- Closes a quadcopter's motor pod and hollow arm from below, supports the motor and carries a foot.
- Datum: rotor axis at ground level, -x toward the craft's centre; mm.
- Pod: rim at z 6.1, bore 12.66 there, outside 14.6.
- Motor: 7.0 can, lower end at z 4, upper end against the pod's roof at z 20. Two 0.5 leads leave its lower end for the arm.
- Arm underside: z 6.1 at x -4, 10.2 at -10, 13.4 at -16.5, 15.8 at -24.5, 17 at -28.5. Its channel is about 5.3 wide, flaring from x -13 to about 7.5 at the pod's outside and 8.9 at its bore, and narrowing from x -17.6 to 1.8 at the end.
- In the channel, a 3 mm post at x -10.3 ends at z 13.4, with a pilot hole for a 1.4 x 4 screw.
- Foot: soft ball up to z 2.2, with a 1.6 stem through 1.0 of wall and a 2.2 head.
- 11 N upward through the foot. The motor gives off 1.4 W, and air from above must get out.
- 400,000 a year.

One ABS moulding does all four jobs: cup, arm cover, motor seat and foot mount. A separate arm cover would need its own fixing.

The can stands on a ledge at z 4, inside a 7.1 mm socket. Four ribs narrow that to 6.91 mm and crush as the can goes in, so its lower end cannot shake. Below the ledge the floor drops to z 3.2, which gives the leads 0.8 mm to turn in. They leave through a slot 1.8 mm wide toward the arm.

A lip of 6.2 mm radius enters the pod's bore and centres the cup. The foot's load passes through the plate into the pod's rim, and partly through the can, which stands without play between the ledge and the pod's roof. Even the whole 11 N would press on the ledge's 9.3 mm² with only 1.2 MPa.

The cover follows the arm's curve, about 1 mm thick and 5 mm wide, and flares and narrows with the channel. One screw in a 3.2 mm well holds everything. Its head sits at z 12.4, under a 1 mm land.

Three vents, each 50 degrees wide, pass through the plate outside the socket, so the air sweeps the can before it leaves.

The model, in build123d:

```python
"""Pod cup. Closes a pod and its arm from below."""

import math
from functools import cache
from build123d import *

WALL = 1.0
DRAFT = 0.6
CORE_DRAFT = 0.9
PLAY = 0.1
ROTOR = 37.5  # x and y of each rotor axis
REACH = ROTOR * math.sqrt(2)
ARMS = (45, 135, 225, 315)
BAND_LOW = 17
ARM_HALF = 3.9
SIDE_RADIUS, FLARE_RADIUS, FLARE_END = 23.3, 20, 7.15
POD_TOP = 21
POD_RIM = 6.1
ARM_UNDER = [(24.5, BAND_LOW), (28.5, 15.8), (36.5, 13.4), (43, 10.2), (49, POD_RIM)]
ARM_INSET = 1.15  # the channel's edge at the foot of its draft
COVER_INSET = ARM_INSET + 0.25  # the edge of what closes the channel
POD_BORE = 6.3
WEDGE = [(24.1, 0.95), (29, 1.6), (37, 2.9), (24.1, 2.9)]  # along and across an arm: it thickens the walls at the root
SCREW = 1.4
SCREW_PLAY = 0.2
CLEAR = SCREW + SCREW_PLAY
CUP_SCREW, CUP_WELL, CUP_WELL_TOP = 42.7, 3.2, 13.4
MOTOR_D = 7
MOTOR_LENGTH = 16
SEAT_D, CRUSH_RIB, CRUSH = 7.1, 0.6, 0.045
MOTOR_FACE = POD_TOP - WALL
MOTOR_END = MOTOR_FACE - MOTOR_LENGTH
CUP_UNDER = POD_RIM - WALL
CUP_RADIUS, CUP_NOSE, CUP_SHOULDER, CUP_TIP = 7.2, 4.55, 3.6, 2.2
CUP_SLOT = (2.9, 1.8)  # for the motor's leads
CUP_VENT, CUP_VENT_ANGLES = (4.65, 5.7, 50), (-90, 0, 90)  # radii and angle; the propeller's wash leaves here, past the can
FOOT_STEM = 1.6
UP = (Align.CENTER, Align.CENTER, Align.MIN)
CUT = Mode.SUBTRACT


def block(xs, ys, zs, mode=Mode.ADD):
    """A box between two values on each axis."""
    with Locations(Vector(*(sum(span) / 2 for span in (xs, ys, zs)))):
        Box(*(abs(b - a) for a, b in (xs, ys, zs)), mode=mode)


def posts(places, d, tip, root, mode=Mode.ADD, draft=DRAFT):
    """Drafted round posts or cored holes, d across at their tip."""
    wide = d / 2 + abs(root - tip) * math.tan(math.radians(draft))
    with Locations(*[(x, y, min(tip, root)) for x, y in places]):
        Cone(*((d / 2, wide) if tip < root else (wide, d / 2)), abs(root - tip), align=UP, mode=mode)


def holes(places, d, low, high):
    with Locations(*[(x, y, low) for x, y in places]):
        Cylinder(d / 2, high - low, align=UP, mode=CUT)


def polar(radius, angle):
    return radius * math.cos(math.radians(angle)), radius * math.sin(math.radians(angle))


def profile(points, plane=Plane.XZ):
    with BuildSketch(plane) as face:
        with BuildLine():
            Polyline(*points, close=True)
        make_face()
    return face.sketch


def sector(inner, outer, first, last, low, high, centre=(0, 0), mode=Mode.ADD):
    """A piece of a ring about an upright axis, from the first angle to the last."""
    plane = Plane((*centre, 0), x_dir=polar(1, first), z_dir=polar(1, first - 90))
    revolve(profile([(inner, low), (outer, low), (outer, high), (inner, high)], plane), Axis((*centre, 0), (0, 0, 1)), last - first, mode=mode)


def cross(z, inset=0.0):
    """The four arms in plan: concave between them, flared into the pods."""
    half, side, flare, end = ARM_HALF - inset, SIDE_RADIUS + inset, FLARE_RADIUS + inset, FLARE_END - inset
    root, neck = side + half, REACH - math.sqrt((flare + end) ** 2 - (flare + half) ** 2)
    u, v = REACH + (neck - REACH) * end / (end + flare), (half + flare) * end / (end + flare)
    corners = [(root, -half), (neck, -half), (u, -v), (REACH + end, 0), (u, v), (neck, half), (root, half), (half, root)]
    with BuildSketch(Plane.XY.offset(z)) as face:
        with BuildLine():
            for angle in ARMS:
                p = [Vector(corner).rotate(Axis.Z, angle) for corner in corners]
                Line(p[0], p[1])
                RadiusArc(p[1], p[2], flare)
                ThreePointArc(p[2], p[3], p[4])
                RadiusArc(p[4], p[5], flare)
                Line(p[5], p[6])
                RadiusArc(p[6], p[7], side)
        make_face()
    return face.sketch


def wedges(grow=0.0):
    """Both wedges of an arm that lies along x."""
    with BuildPart() as pair:
        extrude(profile([(u - 2 * grow * (u == WEDGE[0][0]), v - grow * (v < WEDGE[-1][1])) for u, v in WEDGE], Plane.XY.offset(12)), amount=9, dir=(0, 0, 1), taper=-CORE_DRAFT)
        mirror(about=Plane.XZ)
    return pair.part


def crush_ribs(mouth, bottom):
    """Four ribs in a motor's seat, each with a lead-in; they grip the 7 mm can."""
    way = math.copysign(1, bottom - mouth)
    with BuildPart() as one:
        revolve(profile([(0, mouth), (CRUSH_RIB - 0.3, mouth), (CRUSH_RIB, mouth + way / 2), (CRUSH_RIB, bottom), (0, bottom)]), Axis.Z)
    with PolarLocations(MOTOR_D / 2 - CRUSH + CRUSH_RIB, 4, 45) as places:
        return [place * one.part for place in places.local_locations]


def arm_floor(low, high):
    """A layer that follows the arm's underside, between two heights above it, about one pod's axis."""
    with BuildPart() as layer:
        with BuildSketch(Plane.XZ.shift_origin((-REACH, 0, 0))):
            with BuildLine():
                a, b = (Spline(*[(r, z + lift) for r, z in ARM_UNDER]) for lift in (low, high))
                Line(a @ 0, b @ 0)
                Line(a @ 1, b @ 1)
            make_face()
        revolve(axis=Axis((-REACH, 0, 0), (0, 0, 1)))
    return layer.part


@cache
def cup_channel():
    """The plan of an arm's channel, about its pod's axis."""
    with BuildPart() as channel:
        extrude(Pos(-REACH, 0) * Rot(Z=-ARMS[0]) * cross(0, COVER_INSET), amount=20, dir=(0, 0, 1))
        block((-REACH, 0), (-4.2, 4.2), (0, 20), Mode.INTERSECT)
        add(Pos(-REACH, 0) * wedges(0.2), mode=CUT)
    return channel.part


lip, screw = POD_BORE - PLAY, [(CUP_SCREW - REACH, 0)]
with BuildPart() as riser:
    with Locations((0, 0, POD_RIM)):
        Cylinder(CUP_RADIUS, 5, align=UP)
    add(arm_floor(0.5, 8), mode=CUT)
with BuildPart() as well:
    posts(screw, CUP_WELL + 2 * WALL, CUP_WELL_TOP, 8)
    add(arm_floor(-6, 0.5), mode=CUT)
with BuildPart() as cup:
    add(arm_floor(0, 1.15))
    add(riser.part)
    add(cup_channel(), mode=Mode.INTERSECT)
    holes([(0, 0)], 2 * (lip - 0.2), 0, 20)
    add(well.part)
    posts(screw, CUP_WELL, CUP_WELL_TOP - WALL, 0, CUT)
    holes(screw, CLEAR, 0, 20)
    socket, floor = SEAT_D / 2, CUP_TIP + WALL
    outside = [(FOOT_STEM / 2, CUP_TIP), (2.3, CUP_TIP), (CUP_NOSE - 0.05, CUP_SHOULDER), (CUP_NOSE, CUP_UNDER), (CUP_RADIUS - 0.6, CUP_UNDER), (CUP_RADIUS, POD_RIM - 0.3), (CUP_RADIUS, POD_RIM)]
    within = [(lip, POD_RIM), (lip, POD_RIM + 0.7), (lip - 0.3, POD_RIM + 1), (lip - WALL, POD_RIM + 1), (lip - WALL, POD_RIM), (socket + 0.3, POD_RIM), (socket, POD_RIM - 0.3), (socket, MOTOR_END), (3, MOTOR_END), (2, floor), (FOOT_STEM / 2, floor)]
    revolve(profile(outside + within), Axis.Z)
    add(crush_ribs(POD_RIM - 0.4, MOTOR_END))
    block((-2.2 - CUP_SLOT[0], -2.2), (-CUP_SLOT[1] / 2, CUP_SLOT[1] / 2), (0, POD_RIM + 2), CUT)
    for angle in CUP_VENT_ANGLES:
        for outer, low in ((CUP_VENT[1], 0), (POD_BORE, POD_RIM)):  # through the plate, and through the lip
            sector(CUP_VENT[0], outer, angle - CUP_VENT[2] / 2, angle + CUP_VENT[2] / 2, low, POD_RIM + 2, mode=CUT)

result = cup.part
```
